The turret turns on a robot arm's first axis and carries the shoulder. Datum: centre of the J1 reducer's output face; x forward, y left, z up.

J1's output is a 150 mm register, 5 mm deep, with eight M12 on a 116 mm circle, at 20, 55, 90, 125, 160, 190, 255 and 285° from x toward y, and a 6 mm pin on the same circle at 222°. Its grease leaves at 107°, 41 mm from the axis. Cables rise through a 45 mm tube with a 45 x 58 x 7 seal. The J2 axis lies at x 150, z 182. Its reducer (180 mm, pilot 144, twelve M8 on 162) seats at y -42 facing right; its motor (130 mm square, pilot 110, four M8 on 145) at y -2 facing left. The room between them needs a grease inlet. The motor's cover is held by three M4 at y -26: x 258, z 107; x 95, z 292; and x -48, z 132.

J1 stops at ±171° on a fixed finger, which stands straight ahead at zero, 16 mm wide, 136 to 160 mm from the axis, z 2 to 28. J2's two stop packs, one M8 screw each, need seats at y -58: x 76, z 83, facing backward and 63° up; and x 145, z 59, facing forward and 24° up.

Peak torques: J1 1,225 N m, J2 1,950 N m. Crash: 25 and 30 kN. Thirty a year.

Two reducer seats at right angles, stops and a cable way in one stiff piece call for a casting. At 30 a year that means sand and A356, which keeps the turning mass low.

A drum of 176 mm outside and 140 mm inside rises from the 206 mm foot to the J2 boss. A closed section resists J1's torque far better than an open bracket, and the cables come up inside it. The shoulder wall, 15 mm thick, runs on down through the drum to the foot.

J2's reducer and motor seat on opposite faces of one boss, 40 mm apart. The bore between them lets the shaft through.

The J1 lug at the back is 50 mm high and widens from 26 to 35 mm, so its flanks meet the finger flat. A curved rib under J2 ends in the two seats for the stop packs.

Only seats are milled, from three sides. The M12 seats are spot-faced for hardened washers, over 20 mm of metal.

Six 6.6 mm holes in the wall take cable ties and clamping. The one at x 221, z 253 lies between the wall's rounded edge and the J2 boss, with 6 mm of metal left toward both. At x 238, z 248 its centre would lie on the edge itself, so it would break out and hold nothing.

The part in CadQuery (millimetres):

```python
"""Turret. The origin lies on J1's axis at the arm's mounting face, 308 mm below the brief's datum; the axes point the same ways."""

import math
import cadquery as cq

SHOULDER_X, SHOULDER_Z = 150, 490  # J2 from J1 and from the mounting face
STOCK, LEAD_IN = 2, 0.5  # machining stock on castings, and the chamfer at the mouth of each seat
PITCH = {4: 0.7, 8: 1.25}
TAP_DRILL = {4: 3.3, 8: 6.8}
CLEAR = {12: 13.5}  # ISO 273 medium
DOWEL = (6, 16)


def polar(r, angle):
    return r * math.cos(math.radians(angle)), r * math.sin(math.radians(angle))


def ring(pcd, angles):
    """Points of a bolt circle at the angles listed."""
    return [polar(pcd / 2, a) for a in angles]


def shoulder(y):
    """A workplane on J2's axis, facing +Y."""
    return cq.Workplane("ZX", origin=(SHOULDER_X, y, SHOULDER_Z))


def tapped(place, d, depth):
    """Threaded holes along the workplane's normal, with the tap drill's run-out below them."""
    drill = place.circle(TAP_DRILL[d] / 2).extrude(depth + 3 * PITCH[d])
    return drill.union(place.circle(d / 2).extrude(depth))


def bored(at, way, d, depth):
    """A seat bored from at along way, with a lead-in at its mouth."""
    bore = cq.Workplane(obj=cq.Solid.makeCylinder(d / 2, depth, cq.Vector(at), cq.Vector(way)))
    return bore.union(cq.Workplane(obj=cq.Solid.makeCone(d / 2 + LEAD_IN, d / 2, LEAD_IN, cq.Vector(at), cq.Vector(way))))


def pointed(at, way, d, depth, drill):
    """A blind hole from at along way, ending in the drill's point."""
    at, way = cq.Vector(at), cq.Vector(way)
    hole = cq.Workplane(obj=cq.Solid.makeCylinder(d / 2, depth, at, way))
    return hole.union(cq.Workplane(obj=cq.Solid.makeCone(drill / 2, 0, 0.3 * drill, at + way * depth, way)))


def zero_mark(at, way):
    """A drilled witness mark. An axis is mastered by bringing its two marks in line and taking the encoder's angle noted at the works."""
    return pointed(at, way, 3, 1, 3)


PLUG_D = 8


def grease_port(at, depth):
    """A passage down to a gear chamber, tapped for its plug."""
    place = cq.Workplane("XY", origin=at)
    passage = place.circle(TAP_DRILL[PLUG_D] / 2).extrude(-depth)
    return passage.union(place.circle(PLUG_D / 2).extrude(-(PLUG_D + 2)))


MAIN_MOTOR = {"pilot": 110, "pcd": 145, "screw": 8}
J1_REDUCER = {"out_d": 150, "out_z": 46, "out_pcd": 116, "out_holes": (20, 55, 90, 125, 160, 190, 255, 285), "out_screw": 12,
              "pin": 222, "vent": polar(41, 107)}  # pin: the dowel's angle; vent: where the grease leaves the output
J2_REDUCER = {"d": 180, "pilot": 144, "pilot_h": 10, "pcd": 162, "count": 12, "screw": 8}
SPIGOT = 5
OUTPUT_WASHERS = {12: (13, 20, 2)}  # 300 HV, between an output's screws and an aluminium link: ISO 7092 for M12

LUG_D = 18
J1_SEAT_Z = 262
J1_SLEEVE_D, J1_SEAL = 45, (45, 58, 7)
J1_MARK = 150  # the zero mark's angle on the arm's base, whose x points backward when J1 is at zero
FINGER_TIP = (12, 71, 97)
FINGER_CAP_T = 2
J1_OUT_Z = J1_SEAT_Z + J1_REDUCER["out_z"]
TURRET_FOOT_D, TURRET_FOOT_Z = 206, (J1_OUT_Z - SPIGOT, 330)
J2_SEAT_Y = -42
TURRET_WALL_Y = -26
J2_MOTOR_Y = -2
TURRET_OUTLINE = [(252, 366, 40), (252, 594, 85), (62, 594, 70), (-42, 522, 45), (-42, 366, 40)]
TURRET_LUGS, TURRET_EAR = [(258, 415), (95, 600), (-48, 440)], (256, 445)
DRUM_D, DRUM_BORE, DRUM_NOSE, DRUM_TOP = 176, 140, ((200, -19), 22), 416  # the closed drum that takes J1's torque from the foot to the J2 boss; its nose lies under the motor
DRUM_SIDE, DRUM_BACK_Z = [(-95, 329), (98, 329), (226, 380), (226, DRUM_TOP), (-95, DRUM_TOP)], 376
NOSE_POCKET, NOSE_ROOF = [(106, -20), (186, -20), (186, -6), (106, 28)], 20  # cored from below
TURRET_RIB_X, TURRET_RIB_T, TURRET_RIB, HARNESS_HOLE = 62, 16, [(-30, 400), (50, 400), (50, DRUM_TOP + 10), (-8, 560), (-30, 560)], (0, 400)
STRIKER_AT = (108, 30)
STRIKER_D = 30
J1_RANGE = (-170, 170)
J2_RANGE = (-90, 160)
OVERRUN = 1.5
CRUSH_L = 50
CRUSH_TILT = 10
CRUSH_Y = -58
STOP_RIB_R = 142
STOP_RIB_Y = -72
CRUSH_CAP_H = 6
PAD_H = 3
STRIKER_R, STRIKER_LAG = math.hypot(*STRIKER_AT), math.degrees(math.atan2(STRIKER_AT[1], STRIKER_AT[0]))
J1_LUG_ANGLE, J1_LUG_R, J1_LUG_Z = 180 - J1_RANGE[1] - 1, (132, 162), (310, 360)  # the lug at the turret's back meets the stop finger flat, a degree past the range
J1_LUG_HALF = [r * math.tan(math.radians(J1_LUG_ANGLE)) - (FINGER_TIP[0] / 2 + FINGER_CAP_T) / math.cos(math.radians(J1_LUG_ANGLE)) for r in J1_LUG_R]
J1_LUG = [(-60, -58), (-60, 58), (-J1_LUG_R[0], J1_LUG_HALF[0]), (-J1_LUG_R[1], J1_LUG_HALF[1]), (-J1_LUG_R[1], -J1_LUG_HALF[1]), (-J1_LUG_R[0], -J1_LUG_HALF[0])]


def turn_y(angle):
    return cq.Location((0, 0, 0), (0, 1, 0), angle)


# the crush tubes' seats, facing into the stop rib
CRUSH_SEATS = [
    cq.Plane(
        cq.Location((SHOULDER_X, CRUSH_Y, SHOULDER_Z))
        * turn_y(end - STRIKER_LAG + k * OVERRUN)
        * cq.Location((0, 0, STRIKER_R))
        * turn_y(k * CRUSH_TILT)
        * cq.Location((k * (STRIKER_D / 2 + PAD_H + CRUSH_CAP_H + CRUSH_L), 0, 0))
        * turn_y(k * 90)
    )
    for end, k in zip(J2_RANGE, (-1, 1))
]
TURRET_SEAT_Z = TURRET_FOOT_Z[1] - STOCK  # where the washers of J1's screws lie
TURRET_TIES = [(-25, 500), (5, 450), (235, 402), (221, 561), (42, 560), (10, 530)]  # for cable ties, and to hold the casting by


def drum_plan(z):
    """The outline round the drum and its nose."""
    (x, y), nose_r = DRUM_NOSE
    r = DRUM_D / 2
    toward = math.degrees(math.atan2(y, x))
    open_by = math.degrees(math.acos((r - nose_r) / math.hypot(x, y)))
    near = [polar(r, toward + a) for a in (open_by, 180, -open_by)]
    far = [(x + dx, y + dy) for dx, dy in (polar(nose_r, toward + a) for a in (-open_by, 0, open_by))]
    return (
        cq.Workplane("XY", origin=(0, 0, z))
        .moveTo(*near[0])
        .threePointArc(near[1], near[2])
        .lineTo(*far[0])
        .threePointArc(far[1], far[2])
        .close()
    )


z0, z1 = TURRET_FOOT_Z
back = J2_SEAT_Y + 1

drum = drum_plan(z1 - 1).extrude(DRUM_TOP - z1 + 1)
drum = drum.intersect(cq.Workplane("XZ").polyline(DRUM_SIDE).close().extrude(100, both=True))
drum = drum.cut(
    cq.Workplane("XY", origin=(-100, -100, DRUM_BACK_Z)).box(340, back + 100, DRUM_TOP - DRUM_BACK_Z, centered=False)
)
drum = drum.cut(
    cq.Workplane("XY", origin=(TURRET_FOOT_D / 2 - 5, -100, z1 - 1))
    .box(240 - TURRET_FOOT_D / 2 + 5, back + 100, DRUM_TOP - z1 + 1, centered=False)
)
drum = drum.cut(
    cq.Workplane("XY", origin=(0, 0, z1 - 1))
    .polyline(NOSE_POCKET).close()
    .extrude(DRUM_TOP - NOSE_ROOF - z1)
    .edges("|Z").fillet(6)
)

stop_rib = shoulder(STOP_RIB_Y).circle(STOP_RIB_R).circle(J2_REDUCER["d"] / 2 + 3).extrude(back + 1 - STOP_RIB_Y)
for seat in CRUSH_SEATS:
    stop_rib = stop_rib.cut(cq.Workplane(seat).rect(600, 600).extrude(-300))

j1_lug = (
    cq.Workplane("XY", origin=(0, 0, J1_LUG_Z[0]))
    .polyline(J1_LUG).close()
    .extrude(J1_LUG_Z[1] - J1_LUG_Z[0])
    .edges(cq.selectors.BoxSelector((-J1_LUG_R[0] - 1, -30, J1_LUG_Z[0]), (-J1_LUG_R[0] + 1, 30, J1_LUG_Z[1])))
    .fillet(8)
    .edges("|Z and <X")
    .fillet(3)
)

wall_side = cq.Workplane("XZ", origin=(0, TURRET_WALL_Y, 0))
wall_t = TURRET_WALL_Y - back
wall = wall_side.polyline([(x, z) for x, z, r in TURRET_OUTLINE]).close().extrude(wall_t)
for x, z, r in TURRET_OUTLINE:
    wall = wall.edges(cq.selectors.NearestToPointSelector((x, (back + TURRET_WALL_Y) / 2, z))).fillet(r)

turret = (
    cq.Workplane("XY", origin=(0, 0, z0 - STOCK))
    .circle(TURRET_FOOT_D / 2)
    .extrude(z1 - z0 + STOCK)
    .union(j1_lug)
    .union(drum)
    .union(cq.Workplane("YZ", origin=(TURRET_RIB_X, 0, 0)).polyline(TURRET_RIB).close().extrude(TURRET_RIB_T))
    .cut(cq.Workplane("XY", origin=(0, 0, z1)).circle(DRUM_BORE / 2).extrude(DRUM_TOP - z1 + 150))
    .union(wall)
)
# the wall goes on through the drum to the foot
turret = turret.union(
    cq.Workplane("XZ", origin=(0, TURRET_WALL_Y, 0))
    .polyline([(-72, z1 - 2), (72, z1 - 2), (72, DRUM_TOP), (-38, 460), (-72, DRUM_TOP)]).close()
    .extrude(wall_t)
)
for x, z in [*TURRET_LUGS, TURRET_EAR]:
    turret = turret.union(cq.Workplane("XZ", origin=(x, TURRET_WALL_Y, z)).circle(LUG_D / 2 + 1).extrude(wall_t))
turret = turret.union(
    shoulder(J2_SEAT_Y - STOCK).circle(J2_REDUCER["d"] / 2 + 1).extrude(J2_MOTOR_Y - 1 - J2_SEAT_Y + STOCK)
)
turret = turret.union(shoulder(J2_MOTOR_Y - 2).rect(128, 128).extrude(2 + STOCK).edges("|Y").fillet(12))  # motor pad
turret = (
    turret.union(stop_rib)
    .cut(shoulder(J2_SEAT_Y - 3).circle(J2_REDUCER["pilot"] / 2 - STOCK).extrude(J2_REDUCER["pilot_h"] + 3))
    .cut(shoulder(J2_SEAT_Y).circle(MAIN_MOTOR["pilot"] / 2 - STOCK).extrude(50))
    .cut(cq.Workplane("XY", origin=(0, 0, z0 - 3)).circle(J1_REDUCER["out_d"] / 2 - STOCK).extrude(SPIGOT + 1))
    .cut(cq.Workplane("XY", origin=(0, 0, z0)).circle(J1_SLEEVE_D / 2 + 2).extrude(z1 - z0))
    .cut(cq.Workplane("ZX", origin=(HARNESS_HOLE[0], back - 1, HARNESS_HOLE[1])).circle(17).extrude(20))
)

# J1's output: face, spigot, seal, screws and dowel
output_bolts = ring(J1_REDUCER["out_pcd"], J1_REDUCER["out_holes"])
output_pin = polar(J1_REDUCER["out_pcd"] / 2, J1_REDUCER["pin"])
screw = J1_REDUCER["out_screw"]
turret = (
    turret.cut(cq.Workplane("XY", origin=(0, 0, z0)).circle(TURRET_FOOT_D / 2 + 2).extrude(-(STOCK + 1)))
    .cut(bored((0, 0, z0), (0, 0, 1), J1_REDUCER["out_d"], SPIGOT))
    .cut(bored((0, 0, J1_OUT_Z), (0, 0, 1), J1_SEAL[1], J1_SEAL[2]))
    .cut(cq.Workplane("XY", origin=(0, 0, J1_OUT_Z)).pushPoints(output_bolts).circle(CLEAR[screw] / 2).extrude(z1 - J1_OUT_Z))
    .cut(pointed((*output_pin, J1_OUT_Z), (0, 0, 1), DOWEL[0], DOWEL[1] / 2 + 1, DOWEL[0] - 0.2))
    .cut(
        cq.Workplane("XY", origin=(0, 0, TURRET_SEAT_Z))
        .pushPoints(output_bolts)
        .circle((OUTPUT_WASHERS[screw][1] + 1) / 2)
        .extrude(STOCK)
    )
)

# J2's reducer and motor
pilot_depth = J2_REDUCER["pilot_h"] + 2
case_bolts = ring(J2_REDUCER["pcd"], [15 + 360 * k / J2_REDUCER["count"] for k in range(J2_REDUCER["count"])])
motor_bolts = ring(MAIN_MOTOR["pcd"], (45, 135, 225, 315))
motor_side = cq.Workplane("XZ", origin=(SHOULDER_X, J2_MOTOR_Y, SHOULDER_Z))
turret = (
    turret.cut(shoulder(J2_SEAT_Y).circle(J2_REDUCER["d"] / 2 + 3).extrude(-(STOCK + 1)))
    .cut(bored((SHOULDER_X, J2_SEAT_Y, SHOULDER_Z), (0, 1, 0), J2_REDUCER["pilot"], pilot_depth))
    .cut(
        bored(
            (SHOULDER_X, J2_SEAT_Y + pilot_depth, SHOULDER_Z), (0, 1, 0),
            MAIN_MOTOR["pilot"], J2_MOTOR_Y + STOCK - J2_SEAT_Y - pilot_depth,
        )
    )
    .cut(tapped(shoulder(J2_SEAT_Y).pushPoints(case_bolts), J2_REDUCER["screw"], 18))
    .cut(shoulder(J2_MOTOR_Y).rect(134, 134).extrude(STOCK + 1).edges("|Y").fillet(10))
    .cut(tapped(motor_side.pushPoints(motor_bolts), MAIN_MOTOR["screw"], 15))
)

# ties, cover lugs, J2's grease inlet and J1's outlet
turret = (
    turret.cut(
        cq.Workplane("XZ", origin=(0, TURRET_WALL_Y, 0))
        .pushPoints(TURRET_TIES)
        .circle(3.3)
        .extrude(TURRET_WALL_Y - J2_SEAT_Y - 1)
    )
    .cut(tapped(cq.Workplane("XZ", origin=(0, TURRET_WALL_Y, 0)).pushPoints(TURRET_LUGS), 4, 9))
    .cut(grease_port((SHOULDER_X, -15, SHOULDER_Z + J2_REDUCER["d"] / 2 + 1), 40))
    .cut(grease_port((*J1_REDUCER["vent"], z1), z1 - J1_OUT_Z + 3))
)
for seat in CRUSH_SEATS:
    turret = turret.cut(tapped(cq.Workplane(seat), 8, 18))
turret = turret.cut(zero_mark((*polar(-TURRET_FOOT_D / 2, J1_MARK), z0 + 6), (*polar(1, J1_MARK), 0)))
turret = turret.cut(zero_mark((TURRET_OUTLINE[0][0], J2_SEAT_Y + 8, SHOULDER_Z), (-1, 0, 0)))

result = turret
```
